We need a piece to close the gap round the connectors in a classroom robot's controller case. Measure x from the case's middle, z up from its underside and depth inwards from the rear wall's outer face at its foot.

- The wall is 2 mm thick and leans inwards by 1°, so its inner face lies 2.0 deep at z 6.5 and 2.2 deep at z 18.0. Its opening runs from z 6.5 to 18.0. The left edge slopes from x −25.7 at the bottom to −25.5 at the top. On the right stands a barrel socket, its flank at x 6.0.
- A USB-C shell, 8.94 × 3.26, is centred at x −15, z 18.0. The cover has the upper half of its opening.
- The base has a slot 1.5 wide, starting 2.1 deep, open upwards from z 2.5. Its inner side ends at z 5.9.
- A circuit board's edge lies 4.0 deep.
- A 1.2 mm pinhole is wanted at x −23.5, z 16.0.

Cover and base close over the piece from above and below. Fingers and plugs push it inwards. Indoor use; 5,000 a year.

Cover and base can trap this panel, so it needs no screws or clips. It is injection moulded in ABS, lying flat, with the gate on a lip that nobody sees.

The face fills the opening with 0.1 mm play at the sloping left edge and 0.2 mm at the socket, and sits at most 0.2 mm behind the wall's outer face. Behind it a lip 1.25 thick reaches 2 mm past the left edge, so the panel can't fall outwards. The lip also runs down into the base's slot, which stops it being pushed in. Its back lies 3.5 deep, 0.5 clear of the board.

Face and lip together would be 3.3 mm thick and could sink, so a pocket from behind thins the middle to 1.8. The pocket runs at its full width out through the top edge, so that the face is 1.8 thick there too: a pocket that stops at z 14.5 leaves the 3.45 mm above it 3.3 thick on both sides of the USB opening, and they can still sink. The top edge carries the lower half of a 9.34 × 3.66 USB opening, 0.2 clear of the shell all round. A 1.2 mm pinhole sits near the upper left corner.

CAD program (build123d, mm):

```python
"""Port panel. It closes the cover's notch; its lip lies behind the cover's wall and stands in a slot of the base.
x and z are measured as in the brief. y = 0 is the case's middle: the rear wall's outer face is at y = -52 at its foot, and depth runs towards +y."""

from build123d import *

CASE_L = 104
CASE_WALL = 2
BASE_FLOOR = 2.5
BASE_H = 6.5
MAIN_Z = 19.6
USB_X = -15
USB_SHELL = (8.94, 3.26)
USB_Z = MAIN_Z - USB_SHELL[1] / 2
JACK_X = 10.5
JACK = (9, 14, 11)
PANEL_X, PANEL_FACE, PANEL_LIP, PINHOLE = (-25.5, JACK_X - JACK[0] / 2 - 0.2), 0.2 - CASE_L / 2, 1.3, (-23.5, 16)
CUT = Mode.SUBTRACT


def profile(points, plane=Plane.XZ):
    with BuildSketch(plane) as sketch:
        Polygon(*points, align=None)
    return sketch.sketch


def pads(size, spots=((0, 0),), z=0, r=0, plane=Plane.XY):
    """Rectangles (size is a pair) or circles (a diameter) at the spots."""
    with BuildSketch(plane.offset(z)) as sketch:
        with Locations(*spots):
            if not isinstance(size, tuple):
                Circle(size / 2)
            elif r:
                RectangleRounded(*size, r)
            else:
                Rectangle(*size)
    return sketch.sketch


def block(xs, ys, zs, mode=Mode.ADD):
    with Locations((sum(xs) / 2, sum(ys) / 2, sum(zs) / 2)):
        Box(*(abs(b - a) for a, b in (xs, ys, zs)), mode=mode)


def usb_opening():
    return pads(tuple(s + 0.4 for s in USB_SHELL), [(USB_X, USB_Z)], CASE_L / 2, 1.6, Plane.XZ)


(left, right), face = PANEL_X, PANEL_FACE
with BuildPart() as part:
    extrude(profile([(left - 0.1, BASE_H + 0.05), (right, BASE_H + 0.05), (right, USB_Z - 0.05), (left + 0.1, USB_Z - 0.05)], Plane.XZ.offset(-face)), -CASE_WALL - 0.05)
    block((left - 2, right), (face + CASE_WALL + 0.05, face + CASE_WALL + PANEL_LIP), (BASE_FLOOR + 0.2, USB_Z - 0.05))
    block((left + 1, right - 1.5), (face + 1.8, face + 2 * CASE_WALL), (BASE_H + 1.5, USB_Z), CUT)   # the pocket against sinking, open at the top edge
    extrude(usb_opening(), -2 * CASE_WALL, mode=CUT)
    extrude(pads(1.2, [PINHOLE], CASE_L / 2, plane=Plane.XZ), -2 * CASE_WALL, mode=CUT)

result = part.part
```
